A flat 22 g motor, 32 mm long, hangs from the end wall of a small gear case and must be joined to it without play; 200,000 a year. Measure from the shaft's centre on the motor's face. The motor has a boss 5 mm across and 1.2 high, a 2 mm shaft, and two M1.6 threads, 2 deep, on an 8.6 mm circle at 52 and 232 degrees, for screws 5 mm long. The case is open above: its floor is 5.2 mm below the shaft, its window 8.92 wide there. Two grooves, centred 1.9 mm ahead of the face, are 10.92 mm over both and 1.12 thick at the floor, opening 1 degree a side; one ends 3.2 mm above the shaft, one 1.5 below. The cover's ridges press down to 5.21 mm. A worm starts 5.3 mm ahead. Thrust reaches 24 N, torque 9.5 mN m.

The case opens upward but the motor's screws run along its shaft, so the motor is screwed to this part first and both are pressed down together.

It is a 3 mm pad, 8.8 wide, with a tongue on each side that fits the grooves. Five-millimetre screws through 3 mm reach the full 2 mm of thread. A recess of 5.05 mm centres the motor on its boss.

Zinc die casting makes it ready for use, but can't hold a fit without play by itself. So the tongues are wedges with 0.06 mm of clearance, and small round ribs on their edges, fronts and backs, low and high, stand 0.04 mm into the grooves' walls, where these reach, and crush. The pad's top lies at 5.25 mm, where the cover's ridges bite 0.04 mm and hold it down.

The casting parts in the middle of the tongues, with the pad's walls and the holes drafted both ways from there. The tongues' edges and ends have no draft, but they run at most 0.64 mm each way, which is short enough for zinc to leave the die.

The part in CadQuery (millimetres):

```python
"""Motor seat. The origin is the shaft's centre on the motor's face; x runs across, y up and z ahead along the shaft. Heights in the case count from its underside, 6.4 below the shaft. The pad's walls and the holes are drafted both ways from the tongues' middle."""

from math import cos, radians, sin, tan
import cadquery as cq

CASE_H = 13
DRAFT = 1.5
WALL = 1.2
ROOT_R = 0.4
CORE_DRAFT = 3
CEILING = CASE_H - WALL
LEAD_IN = 0.2  # chamfers of fits
MOTOR_FLATS = 12.8
MOTOR_Z = MOTOR_FLATS / 2
FRONT_BOSS_D = 5
FRONT_BOSS_H = 1.2
MOUNT_CIRCLE = 8.6
MOUNT_ANGLE = 52
MOUNT_HOLE = 1.8
SEAT_W, SEAT_T, SEAT_MID, SEAT_HOLE = 8.8, 3, 1.9, 3
SEAT_TONGUE, TONGUE_T, TONGUE_TOP, WEDGE, WEDGE_LEAD_IN = 1, 1, 9.4, 1, 0.3  # at the foot; degrees a side
CRUSH, CRUSH_R, CRUSH_L, CRUSH_ZS = 0.04, 0.4, 1, (2.8, 7.6)  # ribs stand so far into what they bear on
SEAT_PLAY, PILOT_PLAY, LID_PLAY = 0.06, 0.05, 0.15  # a side between the ribs; round the motor's boss; to the cover
SEAT_TOP = CEILING - LID_PLAY


def polar(radius, angle, centre=(0, 0)):
    return centre[0] + radius * cos(radians(angle)), centre[1] + radius * sin(radians(angle))


MOUNTS = [polar(MOUNT_CIRCLE / 2, MOUNT_ANGLE + half) for half in (0, 180)]


def stud(at, d, root, tip):
    """A core pin, d across at its tip."""
    root_r = d / 2 + abs(tip - root) * tan(radians(CORE_DRAFT))
    return (
        cq.Workplane("XZ")
        .polyline([(0, root), (root_r, root), (d / 2, tip), (0, tip)])
        .close()
        .revolve(360, (0, 0, 0), (0, 1, 0))
        .translate((*at, 0))
    )


def tongue_size(z, gain=0.0):
    """Half the width over both tongues and half their thickness, at height z."""
    gain += (z - WALL) * tan(radians(WEDGE))
    return SEAT_W / 2 + SEAT_TONGUE + gain, TONGUE_T / 2 + gain


def wedge(*levels):
    """Both tongues or their grooves, in the motor's coordinates, through levels (height in the case, gain a side)."""
    sections = [
        cq.Workplane("XZ", origin=(0, z - MOTOR_Z, SEAT_MID))
        .rect(*(2 * half for half in tongue_size(z, gain)))
        .val()
        for z, gain in levels
    ]
    return cq.Workplane(obj=cq.Solid.makeLoft(sections, True))


def crush_rib():
    """Lies along y and has a round nose at each end."""
    end = CRUSH_L / 2
    return (
        cq.Workplane("XY")
        .moveTo(0, -end - CRUSH_R)
        .threePointArc(polar(CRUSH_R, -45, (0, -end)), (CRUSH_R, -end))
        .lineTo(CRUSH_R, end)
        .threePointArc(polar(CRUSH_R, 45, (0, end)), (0, end + CRUSH_R))
        .close()
        .revolve(360, (0, 0, 0), (0, 1, 0))
    )


sunk, across = CRUSH_R - SEAT_PLAY - CRUSH, (SEAT_W + SEAT_TONGUE) / 2 + SEAT_PLAY

outline = cq.Workplane("XY", origin=(0, (WALL + SEAT_TOP) / 2 - MOTOR_Z, 0)).placeSketch(
    cq.Sketch().rect(SEAT_W, SEAT_TOP - WALL).vertices().fillet(ROOT_R)
)
seat = (
    outline.extrude(SEAT_T - SEAT_MID, taper=DRAFT)
    .union(outline.extrude(SEAT_MID, taper=DRAFT).mirror("XY"))
    .translate((0, 0, SEAT_MID))
)
seat = seat.union(wedge((WALL, -LEAD_IN), (WALL + 2 * WEDGE_LEAD_IN, 0), (TONGUE_TOP, 0)))

rib = crush_rib().val()
for z in CRUSH_ZS:  # ribs on each tongue's edge, front and back, low and high
    edge, face = tongue_size(z, -sunk)
    places = [
        (side * x, z - MOTOR_Z, SEAT_MID + off)
        for side in (-1, 1)
        for x, off in ((edge, 0), (across, -face), (across, face))
    ]
    seat = seat.union(cq.Workplane("XY").pushPoints(places).eachpoint(lambda place: rib.moved(place)))

seat = seat.cut(stud((0, 0), FRONT_BOSS_D + PILOT_PLAY, 0, FRONT_BOSS_H + LEAD_IN))
for at, hole in [((0, 0), SEAT_HOLE), *[(at, MOUNT_HOLE) for at in MOUNTS]]:
    for face in (0, SEAT_T):
        seat = seat.cut(stud(at, hole, face, SEAT_MID))

result = seat
```
